- Pulls on a robot's link arm to balance its weight. The rod belongs to a hydraulic cylinder with a 70 mm bore.
- Needed pull: 65 kN at 240 bar, with the oil on the rod's side of the piston. It never pushes.
- Rear and front pivots are 767 to 1038 mm apart.
- Front eye: flat face 84 behind the front pivot, with an M24 thread. It must not come loose in years of pulsing load.
- Piston: held by one M20 screw against the rod's rear end. That end may travel between 190 and 470 mm from the rear pivot.
- Standard hydraulic seals run on the rod, and are pushed on from the rear.
- A bellows keeps most dust off; 0 to 55 °C.
- 400 a year.

The pull sets the diameter. 65 kN at 24 MPa needs 2708 mm² of a 70 mm bore's 3848, which leaves a 38 mm rod, a standard seal size. It is never pushed, so it can't buckle.

The length has 9 mm of freedom, from 484 to 493. I take 488, in the middle.

The rod is 42CrMo4 bar, sawn, ground and hard-chromed, which gives the seals a hard, smooth track.

Both ends have threaded holes, not turned-down threads, so each joint closes on a full shoulder. At the eye a stud is tightened with 600 N m, about 150 kN by estimate. That is more than twice the pull, so the shoulder never opens. Two flats, 32 mm apart and 18 long, hold a spanner for this. The weakest section lies there: about 598 mm² beside the M24 hole, 109 MPa at full pull.

The flats are at the eye's end because the seals come on from the other one. Slim 30° leads at both ends spare their lips.

The part in FreeCAD (millimetres):

```python
"""Piston rod, drawn upright: its rear end, which takes the piston, lies at z = 0, and the eye's end is on top. A spanner holds its flats while the eye is tightened to 600 N m. That preloads the stud with about 150 kN, so the shoulder stays shut."""

import math
import FreeCAD as App
import Part
from FreeCAD import Vector

STOCK = 3  # sets how high the cutters reach above a milled face
LEAD_IN = 1  # what the leads take off the rod's radius at its ends
PITCH = {3: 0.5, 4: 0.7, 5: 0.8, 6: 1, 8: 1.25, 10: 1.5, 12: 1.75, 16: 2, 20: 2.5, 24: 3}
ROD_D = 38
ROD_LENGTH = 488
ROD_FLATS = (32, 18)


def tapped(at, inward, size, deep):
    """What a tapped hole takes away; inward is the unit vector from its mouth into the part."""
    lead = PITCH[size]
    r = round(size - lead + 0.01, 1) / 2
    depth = deep + 3 * lead
    mouth = at - inward
    thread = Part.makeCylinder(size / 2, deep + 1, mouth, inward)
    drill = Part.makeCylinder(r, depth + 1, mouth, inward)
    tip = Part.makeCone(r, 0, 0.6 * r, at + inward * depth, inward)
    return thread.fuse([drill, tip]).removeSplitter()


ROD_LEAD = LEAD_IN / math.tan(math.radians(30))  # the piston's end is pushed through the seals; the eye's end has the same lead
UP = Vector(0, 0, 1)

rear_lead = Part.makeCone(ROD_D / 2 - LEAD_IN, ROD_D / 2, ROD_LEAD)
shank = Part.makeCylinder(ROD_D / 2, ROD_LENGTH - 2 * ROD_LEAD, Vector(0, 0, ROD_LEAD))
eye_lead = Part.makeCone(ROD_D / 2, ROD_D / 2 - LEAD_IN, ROD_LEAD, Vector(0, 0, ROD_LENGTH - ROD_LEAD))
rod = shank.fuse([rear_lead, eye_lead]).removeSplitter()

ROD_TAPS = [tapped(Vector(0, 0, 0), UP, 20, 36), tapped(Vector(0, 0, ROD_LENGTH), -UP, 24, 38)]

high = STOCK + 1
ROD_LANDS = [
    Part.makeBox(high, ROD_D + 2, ROD_FLATS[1] + 2, Vector(x, -ROD_D / 2 - 1, ROD_LENGTH - ROD_FLATS[1]))
    for x in (ROD_FLATS[0] / 2, -ROD_FLATS[0] / 2 - high)
]

result = rod.cut(ROD_TAPS + ROD_LANDS).removeSplitter()
Part.show(result)
```
